A cover is needed for the front of a quadcopter's deck. It holds the satellite receiver, shades the camera and limits the camera's tilt.

Datum: centre of the floor plate's upper face; −Y forward, Z up.
- Deck: top at z = 32, front edge at y = −113.5. A 12 mm wide notch runs back to y = −96 for the receiver's lead.
- Threaded M3 posts under the deck at (±16, −109), for 12 mm screws that should enter 6 mm.
- Side pieces ahead of the deck have inner faces at x = ±9.6.
- Receiver: 18 × 18 × 7.3 mm, centred at y = −101.5, open to the sky, plug below.
- Camera: pivot at (y −115.5, z 16), body 19 mm square, from 3 mm ahead to 7 mm behind the pivot. The lens is 14.6 mm across and reaches 18 mm ahead. Stops at level and 30° up.
- Hand forces and light knocks; 400 a year.

One print can combine pocket, hood and both stops, so I sinter it in PA12. As a moulding it would draw straight up and down, but the solid wedge behind the pocket, up to 10 mm high, would have to be cored out, and 400 pieces a year hardly pay for a tool.

The receiver drops into a pocket 18.6 mm square and 7 mm deep, which leaves its antenna 0.3 mm proud and clear to the sky. An opening in the 3 mm floor lets its plug through above the deck's notch. Thin double-sided tape on the floor keeps the receiver in when the quadcopter rolls over, and peels off for service.

Two ears, 4 mm thick, take the screws: 12 − 4 − 2 leaves the required 6 mm in each post. The hood narrows to x = ±9.3 and lies between the side pieces with 0.3 mm play.

A 9 mm wide block reaches down through the notch to z = 25.5. The camera's rear upper edge meets it at level. At 30° up, the lens meets a scallop cut to its own shape under the hood. They touch only on top of the barrel's last 2 mm, on about 7 mm², which is enough for hand forces: 10 N gives 1.4 MPa.

The part in build123d (millimetres):

```python
"""Nose."""

import math
from build123d import *

TOP_T = 2
BAY_H = 30
BODY_L = 227
BODY_R = 4.5
POST_X = 16
POST_END_Y = 109
M3_HOLE = 3.2
PRINT_PLAY, PRINT_HOLE = 0.3, 0.2  # beside a printed face; added to a printed hole
NOTCH_W = 12
ROOF_H = BAY_H + TOP_T
CHEEK_IN = 9.6
CHEEK_OUT = 13.5
NOSE_H, EAR_T, EAR_BLEND, HEAD_RELIEF = 42, 4, 2, 6.6
RAMP = [(-78.5, ROOF_H + 0.8), (-91.5, NOSE_H)]
HOOD = [(-112, NOSE_H), (-129, 32.3), (-129, 29.5), (-114, 33)]
HOOD_SLIT = 1.2
GPS_W, GPS_Y, GPS_PATCH_H, GPS_BOARD_H = 18, -101.5, 4, 3
CAMERA_Y = -115.5
CAMERA_H = 16
CAMERA_MOST = 30
CAMERA_W, CAMERA_BODY, LENS_D, LENS_FRONT = 19, (-3, 7), 14.6, 18  # 19 mm micro camera, M2 side threads
BASE = (Align.CENTER, Align.CENTER, Align.MIN)
HANG = (Align.CENTER, Align.CENTER, Align.MAX)


def outline(corners):
    """A face through corners (x, y, radius); radius 0 leaves a corner sharp."""
    with BuildSketch(mode=Mode.PRIVATE) as face:
        with BuildLine():
            FilletPolyline([c[:2] for c in corners], radius=[c[2] for c in corners], close=True)
        make_face()
    flat = face.sketch.face()
    return flat if flat.normal_at().Z > 0 else -flat


rim, front, rear, ear = POST_X + BODY_R, -BODY_L / 2, RAMP[0][0], -POST_END_Y + BODY_R
with BuildPart() as nose:
    with BuildSketch(Plane.YZ):  # the roof that holds the satellite module, and the hood over the lens
        Polygon(*HOOD, (front, ROOF_H), (rear, ROOF_H), *RAMP, align=None)
    extrude(amount=CHEEK_OUT)
    with Locations((CHEEK_IN - PRINT_PLAY, front, 0)):  # the hood lies between the cheeks
        Box(rim, BODY_L, NOSE_H, align=(Align.MIN, Align.MAX, Align.MIN), mode=Mode.SUBTRACT)
    with BuildSketch(Plane.XY.offset(ROOF_H)):  # an ear on each front standoff
        add(outline([(CHEEK_IN, front, 0), (rim, front, BODY_R - 0.1), (rim, ear, BODY_R - 0.1), (CHEEK_OUT, ear, EAR_BLEND),
                     (CHEEK_OUT, ear + 2 * EAR_BLEND, 0), (CHEEK_IN, ear + 2 * EAR_BLEND, 0)]))
    extrude(amount=EAR_T)
    with Locations((POST_X, -POST_END_Y, ROOF_H + EAR_T)):
        Hole((M3_HOLE + PRINT_HOLE) / 2)
        Cylinder(HEAD_RELIEF / 2, NOSE_H, align=BASE, mode=Mode.SUBTRACT)
    mirror(about=Plane.YZ)
    with Locations((0, GPS_Y, NOSE_H)):
        Box(GPS_W + 2 * PRINT_PLAY, GPS_W + 2 * PRINT_PLAY, GPS_PATCH_H + GPS_BOARD_H, align=HANG, mode=Mode.SUBTRACT)
        Box(NOTCH_W - 3, 8, NOSE_H - ROOF_H, align=HANG, mode=Mode.SUBTRACT)  # way for its plug
    with Locations((0, HOOD[1][0], HOOD[2][1])):
        Box(HOOD_SLIT, GPS_Y - GPS_W / 2 - HOOD[1][0], NOSE_H, align=(Align.CENTER, Align.MIN, Align.MIN), mode=Mode.SUBTRACT)
    with Locations((0, CAMERA_Y + CAMERA_BODY[1], ROOF_H)):  # stops the camera when it is level
        Box(NOTCH_W - 3, 3.5, ROOF_H - CAMERA_H - CAMERA_W / 2, align=(Align.CENTER, Align.MAX, Align.MAX))
    with BuildPart(Pos(0, CAMERA_Y, CAMERA_H) * Rot(90 - CAMERA_MOST, 0, 0), mode=Mode.SUBTRACT):  # the lens stops in this scallop
        Cylinder(LENS_D / 2, 2 * LENS_FRONT, align=BASE)
        Cylinder(math.hypot(LENS_FRONT, LENS_D / 2) + 0.1, LENS_D + 1, rotation=(0, 90, 0), mode=Mode.INTERSECT)

result = nose.part
```
